- Links a turning disc to a rocker in a toy's pump drive, at 16 rpm.
- Datum: the disc's outer face, at the axis of its stud. Heights are measured outward.
- Stud: split, 3.85 mm across. Its barbs catch at 5.2 mm height and spread to 4.6 mm. The rod turns on it and must stay on.
- Rocker pin: parallel to the stud, 16.5 mm away. Its peg suits a 4 mm hole and is 2.4 mm long, under a collar that seats at 2.7 mm height. It is pressed into the rod.
- The rocker's eye, 7 mm across, turns on that pin from 3.3 to 8.3 mm height.
- Load: 12 N along the rod, either way, when a child pushes on the pump.
- The rod must not rub on the disc.
- 400,000 a year.

The two ends ask for different thicknesses. At the stud I want a long bearing. At the rocker the eye lies over the rod and leaves little height.

The rod starts 0.3 mm off the disc. Its 4 mm hole is 4.7 mm long, which leaves 0.2 mm under the barbs, and a 5.1 mm counterbore clears them. The body is 5.4 mm thick, then ramps down to an eye of 2.4 mm, exactly the peg's length.

That eye is the weak section. The rocker's load acts about 4.3 mm outside its middle: 12 x 4.3 = 52 N mm. Beside the hole 3 mm of width remain, so 52 / (3 x 2.4² / 6) = 18 MPa, under half of what ABS carries.

The rod is moulded, with a pocket from the back that leaves a 1.4 mm floor and evens out the walls. The body swells to 10.4 mm across to make room for it.

CAD program (FreeCAD, mm):

```python
"""Con rod. The origin is on the stud's axis at the rod's back, 0.3 mm off the disc; x runs to the rocker pin, z outward.

CON_IN, CON_THIN and CON_OUT count from the toy's middle plane, which lies 19.6 mm inside the disc's outer face.
"""

import math
import FreeCAD as App
import Part
from FreeCAD import Vector


def rect(x0, y0, x1, y1):
    """A rectangle's blended corners, each as (x, y, radius)."""
    x0, y0, x1, y1 = x0 + BLEND, y0 + BLEND, x1 - BLEND, y1 - BLEND
    return [(x0, y0, BLEND), (x1, y0, BLEND), (x1, y1, BLEND), (x0, y1, BLEND)]


LINK_R = 3.5
HOLE = 4
FLOOR = 1.4
DRAFT = 1
BLEND = 0.6
LEAD_IN = 0.3
PLAY = 0.2
COLLAR = 0.4
GAP = COLLAR + PLAY
HEAD_ROOM = 5.1
BEYOND = 60  # past any piece, for cuts that go right through
ROCKER_PIVOT = (-15.5, 11)
PUMP_THROW = 4
PUMP_ANGLE = -12
CON_IN, CON_THIN, CON_OUT, CON_BELLY, CON_RAMP = 19.9, 22.3, 25.3, (7, 0, 5.2), (6, 4)
CON_POCKET, CON_BEARING = rect(3.7, -3.2, 9.5, 3.2), 4.7
ROCKER_EYE = (14.2, 3.8)


def polar(a, r, angle):
    return a[0] + r * math.cos(math.radians(angle)), a[1] + r * math.sin(math.radians(angle))


def lean(height, draft=DRAFT):
    return abs(height) * math.tan(math.radians(draft))


ORIGIN = (0, 0)
PUMP_PIN = polar(ORIGIN, PUMP_THROW, PUMP_ANGLE)
CON_EYE = (ROCKER_PIVOT[0] + ROCKER_EYE[0], ROCKER_PIVOT[1] + ROCKER_EYE[1])
CON_L = math.dist(PUMP_PIN, CON_EYE)


def outline(corners, z=0, inset=0):
    """The wire round a counterclockwise row of round corners (x, y, radius)."""
    spots = [(Vector(x, y, z), r) for x, y, r in corners]
    normals, arcs, edges = [], [], []
    for (a, ra), (b, rb) in zip(spots, spots[1:] + spots[:1]):
        sine = (ra - rb) / (b - a).Length
        along = (b - a).normalize()
        normals.append(along * sine + Vector(along.y, -along.x, 0) * math.sqrt(1 - sine**2))
    for (centre, r), before, after in zip(spots, normals[-1:] + normals, normals):
        middle = (before + after).normalize()
        arcs.append([centre + normal * (r - inset) for normal in (before, middle, after)])
    for arc, following in zip(arcs, arcs[1:] + arcs[:1]):
        edges += [Part.Arc(*arc).toShape(), Part.LineSegment(arc[2], following[0]).toShape()]
    return Part.Wire(edges)


def slab(corners, z0, z1):
    """An outline raised from z0 to z1, drafted so that it narrows toward z1."""
    return Part.makeLoft([outline(corners, z0), outline(corners, z1, lean(z1 - z0))], True, True)


def pin_hole(at, z0, z1, blind=False):
    """The tools for a hole from z0 up to z1, with a lead-in at each open end."""
    r, x, y = HOLE / 2, at[0], at[1]
    tools = [
        Part.makeCylinder(r, z1 - z0, Vector(x, y, z0)),
        Part.makeCone(r + LEAD_IN, r, LEAD_IN, Vector(x, y, z0)),
    ]
    if not blind:
        tools.append(Part.makeCone(r, r + LEAD_IN, LEAD_IN, Vector(x, y, z1 - LEAD_IN)))
    return tools


thick, thin, (high, low) = CON_OUT - CON_IN, CON_THIN - CON_IN, CON_RAMP
rod = slab([(0, 0, HOLE), CON_BELLY, (CON_L, 0, LINK_R), CON_BELLY], 0, thick)

side_view = [(CON_L - high, thick + GAP), (CON_L - low, thin), (BEYOND, thin), (BEYOND, thick + GAP)]
points = [Vector(x, -BEYOND, z) for x, z in side_view]
ramp = Part.Face(Part.makePolygon(points + points[:1])).extrude(Vector(0, 2 * BEYOND, 0))
rod = rod.cut(ramp)

rod = rod.cut(slab(CON_POCKET, -PLAY, thick - FLOOR))

head_depth = thick - CON_BEARING
head_room = Part.makeCone(HEAD_ROOM / 2 - lean(head_depth), HEAD_ROOM / 2, head_depth, Vector(0, 0, CON_BEARING))
rod = rod.cut(head_room)

for tool in pin_hole(ORIGIN, 0, CON_BEARING, blind=True) + pin_hole((CON_L, 0), 0, thin):
    rod = rod.cut(tool)

result = rod.removeSplitter()
Part.show(result)
```
